The first gear of a robot's forearm drive sits on the motor shaft. Distances run from the motor's mounting face.

- Shaft: 8 mm across, 34 mm long, with a 2 mm key from 19 to 33 mm. The key stands 0.8 mm above the shaft.
- Mating wheel: module 1, 65 teeth, 20° pressure angle, 42.5 mm centre distance, face from 25 to 35 mm.
- Backlash 0.085 mm, of which the wheel's teeth give 0.025.
- The gear enters the gearbox together with the motor, through a 24 mm bore that ends 22 mm from the face.
- Peak torque 1.7 N·m, up to 4,000 rpm, both directions, in grease.
- It mustn't creep along the shaft.
- 1,500 a year.

The centre distance leaves 20 teeth: 85 in all at module 1. The tips measure 22 mm, so the finished pinion passes the 24 mm bore with 1 mm all round.

At peak the tooth force is 1.7 / 0.010 = 170 N, about 53 MPa of bending over the wheel's 10 mm face. The 16MnCr5 is there for wear. Its teeth are hobbed, carburised and run as hardened, thinned by 0.06 mm for backlash.

The pinion is 25 mm long and starts 10 mm from the motor. The last 12 mm carry teeth. On the motor's side of them is a plain 17 mm hub with an M4 set screw, a quarter turn from the key, which bears on plain shaft and stops creep. Only the teeth are carburised, so the tapped hub stays soft. The keyway runs right through, as a broach needs, and leaves about 3.6 mm of steel below the tooth roots.

The model, in CadQuery:

```python
"""J4 pinion. z = 0 is its motor end, 10 mm from the motor's mounting face."""

import math
import cadquery as cq

LEAD_IN = 0.5


def polar(radius, angles, u=0, v=0):
    return [(u + radius * math.cos(math.radians(a)), v + radius * math.sin(math.radians(a))) for a in angles]


def spaced(count, first=0):
    return [first + 360 * k / count for k in range(count)]


SHAFT, KEY = 8, 2  # the motor whose shaft carries the pinion
J4_TEETH = (1, 20, 13, 25, 0.06)  # module, teeth, start, end, thinned: this gear's share of the backlash, once hardened
J4_PINION = ([(17, 13), (22, 12)], [(SHAFT, 25)])  # outer, inner: steps (diameter, length) from z = 0


def section(piece):
    """The half section of a turned piece."""
    ((hub, shoulder), (rim, width)), ((bore, length),) = piece
    hub_r, rim_r, bore_r, top = hub / 2, rim / 2, bore / 2, shoulder + width
    return cq.Workplane("XZ").polyline([
        (hub_r - LEAD_IN, 0), (hub_r, LEAD_IN), (hub_r, shoulder),
        (rim_r - LEAD_IN, shoulder), (rim_r, shoulder + LEAD_IN), (rim_r, top - LEAD_IN), (rim_r - LEAD_IN, top),
        (bore_r + LEAD_IN, length), (bore_r, length - LEAD_IN), (bore_r, LEAD_IN), (bore_r + LEAD_IN, 0),
    ]).close()


def tooth_gaps(gear):
    """What the hob takes from a blank: 20 degree involute teeth, one of them on +x."""
    m, teeth, start, end, thinned = gear
    pitch_r = m * teeth / 2
    base, root, tip = pitch_r * math.cos(math.radians(20)), pitch_r - 1.25 * m, pitch_r + 1.1 * m
    involute = lambda r: math.degrees(math.sqrt(max(r / base, 1) ** 2 - 1) - math.acos(min(base / r, 1)))
    half = lambda r: 90 / teeth - math.degrees(thinned / 2 / pitch_r) + involute(pitch_r) - involute(r)
    radii = [root + (tip - root) * k / 5 for k in range(6)]
    gaps = (
        cq.Workplane("XY", origin=(0, 0, start))
        .circle(tip + 1)
        .moveTo(*polar(root, [-half(root)])[0])
    )
    for a in spaced(teeth):
        rise, fall = ([polar(r, [a + way * half(r)])[0] for r in radii] for way in (-1, 1))
        onward = polar(root, [a + 360 / teeth - half(root)])[0]
        gaps = (
            gaps.spline(rise[1:], includeCurrent=True)
            .lineTo(*fall[-1])
            .spline(fall[-2::-1], includeCurrent=True)
            .lineTo(*onward)
        )
    return gaps.close().extrude(end - start)


def key_top(shaft, key):
    return shaft / 2 + 0.4 * key


def keyway(width, top, start, end):
    return cq.Workplane("XY", origin=(0, 0, start)).box(top, width, end - start, centered=(False, True, False))


PINION_SCREW = 4  # thread diameter
SCREW_HEIGHT = 5

# the screw's hole runs from the +y side of the hub into the bore
screw_hole = (
    cq.Workplane("XZ", origin=(0, 0, SCREW_HEIGHT))
    .circle(PINION_SCREW / 2)
    .extrude(-10)
)

result = (
    section(J4_PINION)
    .revolve(360, (0, 0, 0), (0, 1, 0))
    .cut(tooth_gaps(J4_TEETH))
    .cut(keyway(KEY, key_top(SHAFT, KEY) + 0.2, 0, 25))
    .cut(screw_hole)
)
```
